Job: the left half of a toy tank's gun, cemented at the factory to a right half along the gun's upright middle plane. The right half will follow your outline.

The gun plugs into a socket in the body's front. From the socket's outer face the hole is 4.4 mm deep and 6.5 mm across, with a flat 2.5 mm below its centre. It runs right through an ABS boss 9.8 mm across, and its mouth has a 0.3 mm chamfer. Behind it a gear turns, 5.2 mm from the outer face. The right half fills its own side of the plug for the first 2.2 mm only; the rest of the plug is yours. For alignment it has a 2 mm round hole, 1.8 mm deep, 6 mm along the barrel from the socket's centre, and two slots, 2 mm wide and running along the barrel, at 46 and 73 mm.

The barrel rises 25 degrees and must reach past the tracks, which end 45 mm ahead of the socket, but no further than 100 mm. Children will knock it; it must then come out whole. 100,000 a year.

A knock at the muzzle has a long lever on the plug, so the plug must let go before it breaks. It is solid, has no barb, and is held only by 0.08 mm of grip in the 6.5 mm hole, for its first 1 mm. In the closed ABS boss (2300 MPa) it presses with 8 MPa on the 11 mm² that lie past the mouth's chamfer, so at a friction of 0.3 the plug holds with about 26 N. To lever it out over the breech's rim, 4.5 mm from the centre, takes about 120 N mm, and 190 N mm if the plug is moulded 0.05 mm large. Its root (23 mm³, 40 MPa) breaks only at about 930 N mm, or 12 N at the muzzle. With grip over the hole's full depth, on 65 mm², the plug would hold with about 155 N. It would then take at least 700 N mm, or 1100 N mm if moulded large, and jam as it tilts, so it might break first. From its grip to its end, 3 mm deep, the plug tapers by 0.8 mm all round, flat included, so that it can swing out. Its flat keeps the barrel upright. This half carries the plug's end in one piece, so the cement seam does not run through the tip that enters first. Beyond the right half's 2.2 mm that tip is 0.7 mm thick, which is enough, as it stands clear of the hole.

The half is injection moulded in ABS, which cements well. The barrel is 5.8 mm across, with a thicker breech and a rounded muzzle, and ends 84 mm ahead of the socket. It is hollow, with walls of about 1.2 mm, so that it cools quickly and stays light. The plug and the breech's first 8 mm are solid, 3 to 4 mm thick. They cool last, so the gate belongs there, to pack them against sinking.

Solid bridges remain at 6, 46 and 73 mm. Each carries a 1.9 mm peg, 1.6 mm high, for the other half's hole and slots. Those at 46 and 73 mm are 3 to 4 mm thick, and the thin walls freeze before the gate can pack them, so the barrel may sink there. They are therefore only 2 mm long, just enough to carry their pegs; at 5 mm they would sink more.

The model, in CadQuery:

```python
"""Cannon left."""

import math
import cadquery as cq

WALL = 1.2
DRAFT = 1
LEAD = 0.3  # lead-in of pegs and bores
GAP = 0.1  # between pieces that only pass each other
PLAY = 0.2  # on the diameter of what turns
GRIP = 0.08  # on the diameter of what is plugged
SLIP = 0.1  # on the diameter of what only locates
MOUNT_BORE = 6.5
MOUNT_FLAT = 2.5
CANNON_RISE, CANNON_L = 25, 87.3
BREECH_R, BREECH_L, BARREL_R, MUZZLE_R, MUZZLE_FROM = 4.1, 18.5, 2.9, 5.2, 69
CANNON_RINGS = [(10.3, 4.5), (18.2, 4.1), (21.8, 4), (25.2, 3.9), (28.7, 3.8), (38, 3.7), (64.2, 3.7), (67, 3.7)]  # along, radius
CANNON_PINS, CANNON_PIN = (6, 46, 73), 2
BRIDGE_TOP, BRIDGE_FOOT = 1, 1.2  # half the length of the barrel's two bridges, at its axis and at its wall


def polar(radius, angle):
    return (radius * math.cos(math.radians(angle)), radius * math.sin(math.radians(angle)))


def pegs(spots, d, height):
    """Pegs up from z = 0, with a lead-in at the tip."""
    tip = d / 2 - LEAD * math.tan(math.radians(40))
    peg = (
        cq.Workplane("XZ")
        .polyline([(0, 0), (d / 2, 0), (d / 2, height - LEAD), (tip, height), (0, height)])
        .close()
        .revolve(360, (0, 0, 0), (0, 1, 0))
        .val()
    )
    return cq.Workplane("XY").pushPoints(spots).eachpoint(lambda loc: peg.moved(loc))


PLUG_END, PLUG_ROOT = 3, 2.2
PLUG_GRIP, PLUG_TAPER = 1, 0.8  # it grips only so deep, and narrows so much from there to its end


def cannon_half():
    """x forward from the socket's face, y up; the half above z = 0."""
    ball = CANNON_L - 1
    first, middle, last = CANNON_PINS
    outside = (
        cq.Workplane("XY")
        .moveTo(-3, 0)
        .lineTo(-3, BREECH_R)
        .lineTo(BREECH_L - 1.5, BREECH_R)
        .lineTo(BREECH_L, BARREL_R + 0.5)
        .lineTo(CANNON_RINGS[4][0], BARREL_R + 0.3)
        .lineTo(CANNON_RINGS[4][0] + 1, BARREL_R + GAP)
        .lineTo(MUZZLE_FROM - 2, BARREL_R)
        .lineTo(MUZZLE_FROM, BARREL_R + 0.3)
        .lineTo(ball - 0.6, MUZZLE_R)
        .lineTo(ball + 0.4, MUZZLE_R)
        .lineTo(ball + 0.6, MUZZLE_R - PLAY)
        .radiusArc((ball + MUZZLE_R + 0.6, 0), MUZZLE_R + 0.05)
        .close()
        .val()
    )
    hollow = [
        [
            (first + 2.5, 0),
            (first + 3, BREECH_R - WALL),
            (BREECH_L - 2.5, BREECH_R - WALL),
            (BREECH_L, BARREL_R - WALL + LEAD),
            (middle - BRIDGE_FOOT, BARREL_R - WALL),
            (middle - BRIDGE_TOP, 0),
        ],
        [
            (middle + BRIDGE_TOP, 0),
            (middle + BRIDGE_FOOT, BARREL_R - WALL),
            (last - BRIDGE_FOOT, BARREL_R - WALL),
            (last - BRIDGE_TOP, 0),
        ],
        [
            (last + BRIDGE_TOP, 0),
            (last + BRIDGE_FOOT, BARREL_R - LEAD),
            (ball, MUZZLE_R - WALL),
            (ball + 2.8, MUZZLE_R - 2.5),
            (ball + 4, 0),
        ],
    ]
    profile = (
        cq.Sketch()
        .face(outside)
        .push([(along, radius - 0.9) for along, radius in CANNON_RINGS])
        .circle(0.9)
        .reset()
    )
    for points in hollow:
        profile = profile.polygon(points + points[:1], mode="s")
    behind = cq.Workplane("XY").box(20, 40, 40).translate((-10, 0, 0))
    return (
        cq.Workplane("XY")
        .placeSketch(profile)
        .revolve(180, (0, 0, 0), (1, 0, 0))
        .rotate((0, 0, 0), (0, 0, 1), CANNON_RISE)
        .cut(behind)
    )


def cannon_plug():
    """Solid, with a flat and no barb. Its grip is short and its end tapers, so a knock swings it out and does not break it."""
    radius = (MOUNT_BORE + GRIP) / 2
    flat = (
        cq.Workplane("XY")
        .polyline([
            (0, -MOUNT_FLAT),
            (-PLUG_GRIP, -MOUNT_FLAT),
            (-PLUG_END, PLUG_TAPER - MOUNT_FLAT),
            (-PLUG_END, -MOUNT_BORE),
            (0, -MOUNT_BORE),
        ])
        .close()
        .extrude(MOUNT_BORE, both=True)
    )
    return (
        cq.Workplane("XY")
        .polyline([
            (0, 0),
            (0, radius + PLAY),
            (-PLAY, radius),
            (-PLUG_GRIP, radius),
            (-PLUG_END, radius - PLUG_TAPER),
            (-PLUG_END, 0),
        ])
        .close()
        .revolve(360, (0, 0, 0), (1, 0, 0))
        .cut(flat)
    )


# both halves carry the plug's root; this one has its end whole
root = -PLUG_ROOT - GAP / 2
other_root = (
    cq.Workplane("XY")
    .center((root + 1) / 2, 0)
    .rect(1 - root, 2 * MOUNT_BORE)
    .extrude(MOUNT_BORE, taper=-DRAFT)
)

result = (
    cannon_plug()
    .cut(other_root)
    .union(cannon_half().mirror("XY"))
    .union(pegs([polar(s, CANNON_RISE) for s in CANNON_PINS], CANNON_PIN - SLIP, 1.6))
)
```
